- Covers the belt room in the side of a robot's upper arm; taken off to tension or change the belt.
- Recess in the cast arm, 5.4 mm deep: an oval round two circles, radius 65.5 at x = 0 and 77.5 at x = 263.
- The opening inside it has radii of 55 and 67 about the same centres.
- A foam gasket lies on the ledge, squeezed to 2 mm by a spacer ring at each screw.
- M4 threads in the ledge at (0, ±59.5) and (263, ±71.5).
- Nothing may stand out of the arm's side by more than 0.5 mm, as crates pass close by.
- Dust and splashes, 0 to 40 °C. No load but the gasket's.
- 60 a year.

With 2 mm of gasket in a 5.4 mm recess, 3.4 mm is left for the lid. Sheet of 3.42 mm comes out flush within 0.02 before painting, and it is thick enough to sink an M4 countersunk head, which needs 2.5 mm.

The outline follows the recess with a 0.5 mm seam, so its radii are 65 and 77 mm and it is 405 mm long. That seam takes up the paint and the position of the four screws.

A flat piece like this is cut by laser from 5052 sheet. The countersinks are drilled in a jig, 9 mm across at the face, and the lid is painted. It has no ribs or folds: the spacer rings set the squeeze, so the screws can be tightened without bowing the sheet.

The model, in build123d:

```python
"""Belt lid. x is measured from the arm's shoulder axis, so the brief's x = 0 lies at x = 187 here; z = 0 is the underside, which lies on the gasket."""

import math
from dataclasses import dataclass
from build123d import *

ARM_L = 450
PITCH = {4: 0.7, 5: 0.8, 6: 1, 8: 1.25, 10: 1.5, 12: 1.75, 16: 2}
CLEAR = {4: 4.5, 5: 5.5, 6: 6.6, 8: 9, 10: 11, 12: 13.5, 16: 17.5}
SUNK_HEAD = {4: (9, 2.5), 6: (13.4, 4), 8: (17.9, 5)}  # ISO 10642
OVERRUN = 0.5  # of a tool past a through hole
DRILL_POINT = 0.3  # height of a 118 degree point, in diameters
SHEET_T = 3.42
LID_SCREW = 4
LID_EDGE = 5.5
ELBOW_MOTOR_X = 187
OVAL_SMALL_R, OVAL_BIG_R = 65, 77


def level(z, down=False):
    """The plane at height z; seen from below, its x is kept and its y is turned round."""
    return Plane((0, 0, z), x_dir=(1, 0, 0), z_dir=(0, 0, -1 if down else 1))


def polar(r, angle, centre=(0, 0)):
    return centre[0] + r * math.cos(math.radians(angle)), centre[1] + r * math.sin(math.radians(angle))


@dataclass
class Holes:
    """Like holes, sunk into a plane. kind: drill, tap, ream, bore (with a flat floor), or lead (the mouth of a hole from the other side). lead: the chamfer at the mouth. thread: its name, if it isn't plain metric."""
    name: str
    plane: Plane
    points: list
    kind: str
    d: float
    depth: float
    through: bool = False
    lead: float = 0
    pitch: float = 0
    pilot_depth: float = 0
    thread: str = ""

    def __post_init__(self):
        if self.kind == "tap":
            self.pitch = self.pitch or PITCH[self.d]
        self.pilot = round({"tap": self.d - self.pitch + 0.01, "ream": self.d - 0.2}.get(self.kind, self.d), 1)
        if self.pilot > 13:
            self.pilot = math.floor(2 * self.pilot) / 2
        self.reach = self.depth + self.through * (2 * self.pitch or OVERRUN)
        self.pilot_depth = self.pilot_depth or self.reach + {"tap": 2 * self.pitch, "ream": 1}.get(self.kind, 0)

    def section(self):
        r, core = self.d / 2, self.pilot / 2
        mouth = [(0, 0), (r + self.lead, 0), (r, -self.lead)] if self.lead else [(0, 0), (r, 0)]
        if self.kind in ("bore", "lead"):
            return [*mouth, (r, -self.reach), (0, -self.reach)]
        foot = [] if self.kind == "drill" else [(core, -self.reach), (core, -self.pilot_depth)]
        return [*mouth, (r, -self.reach), *foot, (0, -self.pilot_depth - DRILL_POINT * self.pilot)]

    def seats(self, frame=Location(), sunk=0):
        return [frame * self.plane.location * Pos(x, y, -sunk) for x, y in self.points]


def turned(section):
    """The solid of a section given as radius and z."""
    with BuildPart(mode=Mode.PRIVATE) as part:
        with BuildSketch(Plane.XZ):
            Polygon(*section, align=None)
        revolve(axis=Axis.Z)
    return part.part


def sink(*patterns):
    """Cuts holes into the piece that is being built."""
    for holes in patterns:
        tool = turned(holes.section())
        with Locations(*holes.seats()):
            add(tool, mode=Mode.SUBTRACT)


def tangent(a, b):
    """The direction in which the common tangent on the right of two circles (x, y, r) touches them."""
    dx, dy = b[0] - a[0], b[1] - a[1]
    return math.degrees(math.atan2(dy, dx) - math.acos((a[2] - b[2]) / math.hypot(dx, dy)))


def wraps(circles):
    """For circles in counterclockwise order: where a band round them all meets each, and how far it lies on it."""
    ways = [tangent(a, b) for a, b in zip(circles, circles[1:] + circles[:1])]
    return [(ways[k - 1], (ways[k] - ways[k - 1]) % 360) for k in range(len(circles))]


def hull(*circles):
    """The outline round circles (x, y, r) in counterclockwise order; r = 0 is a corner."""
    arcs = [[polar(c[2], start + share * turn, c) for share in (0, 0.5, 1)] for c, (start, turn) in zip(circles, wraps(circles))]
    with BuildSketch(mode=Mode.PRIVATE) as outline:
        with BuildLine():
            for circle, arc, following in zip(circles, arcs, arcs[1:] + arcs[:1]):
                if circle[2]:
                    ThreePointArc(*arc)
                Line(arc[2], following[0])
        make_face()
    return outline.sketch


def flat_piece(outline, thickness, *patterns):
    with BuildPart() as piece:
        extrude(outline, amount=thickness, dir=(0, 0, 1))
        sink(*patterns)
    return piece.part


def countersunk(points):
    return Holes("screws", level(SHEET_T), points, "drill", CLEAR[LID_SCREW], SHEET_T, through=True, lead=(SUNK_HEAD[LID_SCREW][0] - CLEAR[LID_SCREW]) / 2)


ELBOW, MOTOR_2 = (ARM_L, 0), (ELBOW_MOTOR_X, 0)
OVAL_SCREWS = [(x, side * (r - LID_EDGE)) for x, r in ((ELBOW_MOTOR_X, OVAL_SMALL_R), (ARM_L, OVAL_BIG_R)) for side in (-1, 1)]


def oval_outline(grow=0):
    return hull((*MOTOR_2, OVAL_SMALL_R + grow), (*ELBOW, OVAL_BIG_R + grow))


OVAL_LID_SCREWS = countersunk(OVAL_SCREWS)

result = flat_piece(oval_outline(), SHEET_T, OVAL_LID_SCREWS)
```
